- Steers a small airplane in yaw; hinged by tape on its left face to the back of the fin.
- Datum: middle of the hinge line, on the left face. The line leans 14° aft from upright.
- The fin is 10.7 mm thick at the hinge. Its flanks close by about 9.7° each toward a trailing edge 25 mm behind.
- The fin's rear wall is square to its centre plane, 0.6 mm ahead of the hinge line.
- The opening has level ends, 93.5 mm apart in height.
- Horn on the right face, 18.4 mm below the datum along the hinge, base from 7.8 mm aft. Spike 2 mm thick, 7 mm long, 2.2 mm deep, from 1.5 mm behind the base's front.
- Throw ±22°.
- Air load about 0.02 N m; the stalled servo gives 0.30 N m.
- Quantity: 3,000 a year.

The left face is the hinge face, and it leans 9.7° from the fin's centre plane. Seen from that face, the fin's square rear wall leans toward the rudder by the same 9.7°. The front bevel must cover this and the 22° of throw, so I make it 38°. With the gap at the tape, that leaves more than 10°.

The ends are cut level, to run parallel with the opening. In side view the piece is a parallelogram, with about 1.5 mm of gap above and below.

It is moulded in polypropylene foam, 8.6 mm thick behind the bevel. Following the fin's flanks all the way would bring the trailing edge down to 2.5 mm. That is 0.5 mm less than the 3 mm that the beads need, so I end the rudder 1.4 mm further forward, where the wedge is 3 mm thick. The first mouldings must show whether it fills. The slot for the horn's spike is moulded into the right face.

The part in build123d (millimetres):

```python
"""Rudder, about the middle of its hinge line: x down along the hinge, y aft, z out of the left face."""

import math
from collections import namedtuple
from build123d import *

DRAFT = 1.5
GLUE = 0.05  # bond line
FIN_EDGE_Y, FIN_EDGE_Z, FIN_SWEEP, FIN_EDGE_HALF = 736, 80, 0.25, 1.2
FIN_WEDGE = 36
FIN_WEDGE_HALF = 7.2
RUDDER_CHORD = 25
RUDDER_Z = (79, 169.5)
WING_LE = 208
WING_TE = 360
WING_Z = 111
WING_EDGE = 3  # trailing edges, the least that the beads fill
AIRFOIL = [(0.74, 10.6), (0.55, 15.5), (0.35, 18), (0.2, 17.2), (0.1, 14.3), (0.035, 10.2), (0.005, 6.7), (0, 4.8), (0.008, 2.6), (0.035, 0.8), (0.1, 0)]
AILERON_X = (132, 358)
AILERON_Y = 330
STAB_TOP = 207.5
ELEVATOR_Y = 752
ELEVATOR_T = 6
ELEVATOR_PLAN = [(150, 0), (152, 24, 3), (0, 31.5)]  # half outline from the hinge line
HINGE_GAP = 0.6
AILERON_THROW, ELEVATOR_THROW, RUDDER_THROW = 20, 20, 22
ARM_R, ARM_T, ARM_TOP = 13, 1.5, 8
AILERON_SERVO, ELEVATOR_SERVO, RUDDER_SERVO, TAIL_SERVO_X = (217, 270, 117), (712, 179.5), (674, 107), 11
ROD_JOG = 2.2
HORN_T = 2
HORN_HOLE = (-5, 14)
HORN_SPIKE = (1.5, 8.5, 2.2)
STOPPER_CROSS = 1.8
STOPPER_PLAY = 0.25


def sin(degrees):
    return math.sin(math.radians(degrees))


def cos(degrees):
    return math.cos(math.radians(degrees))


def tan(degrees):
    return math.tan(math.radians(degrees))


def fin_edge(z):
    return FIN_EDGE_Y + FIN_SWEEP * (z - FIN_EDGE_Z)


Flap = namedtuple("Flap", "chord thick edge bevel")  # thickness at the hinge line and at the edge; angle of the hinge's V
WING_SLOPE = math.degrees(math.atan((AIRFOIL[0][1] - WING_EDGE) / ((1 - AIRFOIL[0][0]) * (WING_TE - WING_LE))))
AILERON_H = WING_EDGE + (WING_TE - AILERON_Y) * tan(WING_SLOPE)
AILERON = Flap((WING_TE - AILERON_Y) / cos(WING_SLOPE), AILERON_H / cos(WING_SLOPE), WING_EDGE / cos(WING_SLOPE), 28)
ELEVATOR = Flap(ELEVATOR_PLAN[-1][1], ELEVATOR_T, WING_EDGE, 28)
FIN_SLOPE = (FIN_WEDGE_HALF - FIN_EDGE_HALF) / FIN_WEDGE
FIN_ANGLE = math.degrees(math.atan(FIN_SLOPE * math.hypot(1, FIN_SWEEP)))
RUDDER_HALF = FIN_EDGE_HALF + RUDDER_CHORD * FIN_SLOPE
RUDDER = Flap(RUDDER_CHORD * FIN_SLOPE / sin(FIN_ANGLE), *(h / sin(FIN_ANGLE) * tan(2 * FIN_ANGLE) for h in (RUDDER_HALF, FIN_EDGE_HALF)), 38)
RUDDER_MID = sum(RUDDER_Z) / 2
RUDDER_LENGTH = (RUDDER_Z[1] - RUDDER_Z[0]) * math.hypot(1, FIN_SWEEP)
RUDDER_HINGE = Plane((RUDDER_HALF, fin_edge(RUDDER_MID) - RUDDER_CHORD, RUDDER_MID), x_dir=(0, -FIN_SWEEP, -1), z_dir=(1, FIN_SLOPE, -FIN_SLOPE * FIN_SWEEP))
ELEVATOR_HINGE = Plane((0, ELEVATOR_Y, STAB_TOP), x_dir=(1, 0, 0), z_dir=(0, 0, 1))


def aileron_hinge(side):
    return Plane((side * sum(AILERON_X) / 2, AILERON_Y, WING_Z + AILERON_H), x_dir=(1, 0, 0), z_dir=(0, sin(WING_SLOPE), cos(WING_SLOPE)))


def flap_heel(flap):
    """Where the V of the hinge meets the untaped face, and that face's slope."""
    slope = (flap.thick - flap.edge) / flap.chord
    depth = (flap.thick - slope * HINGE_GAP) / (1 + slope * tan(flap.bevel))
    return HINGE_GAP + depth * tan(flap.bevel), -depth, slope


def horn_seat(flap, station):
    """The plane of a horn's base on its surface: y aft, z out of the foam."""
    y, z, slope = flap_heel(flap)
    return Plane(Vector(station, y, z) + Vector(0, 1, slope).normalized() * 0.5, x_dir=(-1, 0, 0), z_dir=(0, slope, -1))


Linkage = namedtuple("Linkage", "name hinge flap throw station servo arm horn rod stopper eye pin reach")


def linkage(name, hinge, flap, throw, servo, arm_way, stopper_way):
    """Places arm, rod, stopper and horn between a servo and its surface. The rod runs square to the hinge."""
    out, stopper_way = servo.z_dir, Vector(stopper_way).normalized()
    arm = Plane(servo.origin, x_dir=arm_way, z_dir=out)
    eye = arm.from_local_coords((ARM_R, 0, ARM_TOP - ARM_T / 2))
    stand_off = HORN_T / 2 + STOPPER_PLAY
    station = (eye + out * ROD_JOG - stopper_way * (stand_off + STOPPER_CROSS) - hinge.origin).dot(hinge.x_dir)
    horn = Plane(hinge.location * horn_seat(flap, station).location)
    pin = horn.from_local_coords((0, *HORN_HOLE))
    span = pin + stopper_way * (stand_off + STOPPER_CROSS) - eye
    normal = span.cross(out).normalized()
    way = span.normalized().rotate(Axis((0, 0, 0), normal), -math.degrees(math.asin(ROD_JOG / span.length)))
    rod, stopper = Plane(eye, x_dir=way, z_dir=normal), Plane(pin + stopper_way * stand_off, x_dir=way, z_dir=stopper_way)
    return Linkage(name, hinge, flap, throw, station, servo, arm, horn, rod, stopper, eye, pin, span.dot(way))


LINKAGES = LEFT, RIGHT, PITCH, YAW = [
    *(linkage(name, aileron_hinge(s), AILERON, AILERON_THROW, Plane((s * AILERON_SERVO[0], *AILERON_SERVO[1:]), x_dir=(0, -1, 0), z_dir=(s, 0, 0)), (0, 0, -1), (s, 0, 0))
      for name, s in (("left aileron", 1), ("right aileron", -1))),
    linkage("elevator", ELEVATOR_HINGE, ELEVATOR, ELEVATOR_THROW, Plane((TAIL_SERVO_X, *ELEVATOR_SERVO), x_dir=(0, 1, 0), z_dir=(1, 0, 0)), (0, 0, 1), (1, 0, 0)),
    linkage("rudder", RUDDER_HINGE, RUDDER, RUDDER_THROW, Plane((-TAIL_SERVO_X, *RUDDER_SERVO), x_dir=(0, 1, 0), z_dir=(-1, 0, 0)), (0, FIN_SWEEP, 1), (0, FIN_SWEEP, 1))]


def outline(points, grow=0.0, seats=()):
    """A closed outline through (u, v) or (u, v, radius), moved outward by grow, but for the sides listed as seats."""
    corners = [Vector(p[0], p[1]) for p in points]
    turn = math.copysign(1, sum(a.cross(b).Z for a, b in zip(corners, corners[1:] + corners[:1])))
    ways = [(b - a).normalized() for a, b in zip(corners, corners[1:] + corners[:1])]
    ends, edges = [], []
    for k, (corner, point) in enumerate(zip(corners, points)):
        a, b = ways[k - 1], ways[k]
        moves = [0 if side % len(points) in seats else grow for side in (k - 1, k)]
        corner += (a * moves[1] - b * moves[0]) * (turn / a.cross(b).Z)
        half, radius = a.get_angle(b) / 2, point[2] if len(point) > 2 else 0
        ends.append((corner - a * radius * tan(half), corner + (b - a).normalized() * radius * (1 / cos(half) - 1), corner + b * radius * tan(half)))
    for k, (start, middle, end) in enumerate(ends):
        edges.append(Edge.make_line(ends[k - 1][2], start))
        if (end - start).length > 1e-6:
            edges.append(Edge.make_three_point_arc(start, middle, end))
    return Wire(edges)


def drafted(points, true_at, wide_at, plane=Plane.YZ, draft=DRAFT, seats=()):
    """A prism along the plane's normal that has the size of points at true_at and widens by the draft toward wide_at."""
    grow = abs(wide_at - true_at) * tan(draft)
    return Solid.make_loft([plane.offset(w) * outline(points, g, seats) for w, g in ((true_at, 0), (wide_at, grow))], ruled=True)


def control_surface(flap, plan, station):
    """A wedge with its taped face on z = 0, cut to its plan, with a slot for the horn's spike."""
    heel_y, heel_z, slope = flap_heel(flap)
    slot_y = [horn_seat(flap, station).from_local_coords((0, y, z)) for y in HORN_SPIKE[:2] for z in (0, -HORN_SPIKE[2])]
    with BuildPart() as surface:
        with BuildSketch(Plane.YZ):
            Polygon((HINGE_GAP, 0), (heel_y, heel_z), (flap.chord + 1, slope - flap.edge), (flap.chord + 1, 0), align=None)
        extrude(amount=max(abs(p[0]) for p in plan) + 2, both=True)
        add(drafted(plan, -flap.thick, 1, Plane.XY), mode=Mode.INTERSECT)
        front, back = min(p.Y for p in slot_y) - GLUE, max(p.Y for p in slot_y) + GLUE
        with BuildSketch(Plane.YZ.offset(station)):
            roof = lambda y: slot_y[1].Z + slope * (y - slot_y[1].Y) + GLUE
            Polygon((front - 0.2, -flap.thick), (back + 0.2, -flap.thick), (back, roof(back)), (front, roof(front)), align=None)
        extrude(amount=HORN_T / 2 + GLUE, both=True, mode=Mode.SUBTRACT)
    return surface.part


slope = flap_heel(RUDDER)[2]
half, chord = RUDDER_LENGTH / 2 - 0.2, (RUDDER.thick - WING_EDGE) / slope - 0.3  # ends where the wedge is still thick enough to fill

result = control_surface(RUDDER, [(-half, 0), (half, 0), (half - chord * FIN_SWEEP, chord), (-half - chord * FIN_SWEEP, chord)], YAW.station)
```
